In a double-insulated 230 V motor the live commutator must stay well apart from the ball bearing behind it. Your part goes on the shaft between them and turns with it at 19,500 rpm.

Measure from the bearing's inner face toward the commutator. The shaft is 10 mm thick up to a shoulder at 2.5 mm, where its insulated part begins, 16.6 mm across. The bearing is pressed on after your part and holds it against that shoulder. The bearing's inner ring is 16.4 mm across outside, and the outer ring, which stands still, begins at 16.6 mm. The commutator is 28 mm across and ends at 9 mm. The bearing sits in a 30 mm bore, which runs on round your part. It gets warm, and carbon dust from the brushes drifts about. One a tool, 12,000 a year.

Two things shape this washer: the live path to the bearing should be long, and nothing turning may touch the outer ring.

It is moulded in flame-retardant glass-filled nylon, which insulates and stands the warmth. A disc 28 mm across and 1.5 mm thick covers the bearing's face. It leaves 1 mm all round in the 30 mm bore, so dust and any spark path to the bearing's face must go round its rim. Another path runs under the disc, because the washer only lies dry against the shoulder: 6.5 mm along the insulated part, then at most (16.6 - 10) / 2 = 3.3 mm inward to the bare shaft, 9.8 mm in all. The disc does not lengthen that one. A hub 15 mm across stands 1 mm further toward the bearing and bears on the inner ring only. The disc therefore stays 1 mm off the outer ring.

Total thickness is 2.5 mm, the length of the shaft's step, so the bearing clamps it. The bore has 0.1 mm of play and slips on by hand. At 19,500 rpm the rim moves at 29 m/s, which stresses the nylon by only about 1 MPa. The gate is at the rim.

The part in FreeCAD (millimetres):

```python
"""Insulating washer. z = 0 is the face on the shaft's shoulder; z rises toward the bearing, which it meets at 2.5."""

import math
import FreeCAD as App
import Part
from FreeCAD import Vector

B6200 = (10, 30, 9)
COMMUTATOR, INSULATOR_T = (28, -69, -50), 2.5  # the commutator's diameter and ends, on a scale that has the bearing's inner face at -78; the washer takes 2.5 of the 9 between them


def tan(degrees):
    return math.tan(math.radians(degrees))


bore = B6200[0] / 2 + 0.05
flange, hub = COMMUTATOR[0] / 2, (B6200[0] + 5) / 2
step = INSULATOR_T - 1

profile = Part.makePolygon([
    Vector(bore, 0, 0),
    Vector(flange, 0, 0),
    Vector(flange - step * tan(2), 0, step),
    Vector(hub - step * tan(2), 0, step),
    Vector(hub - INSULATOR_T * tan(2), 0, INSULATOR_T),
    Vector(bore, 0, INSULATOR_T),
    Vector(bore, 0, 0),
])
washer = Part.Face(profile).revolve(Vector(0, 0, 0), Vector(0, 0, 1), 360)

result = washer
Part.show(result)
```
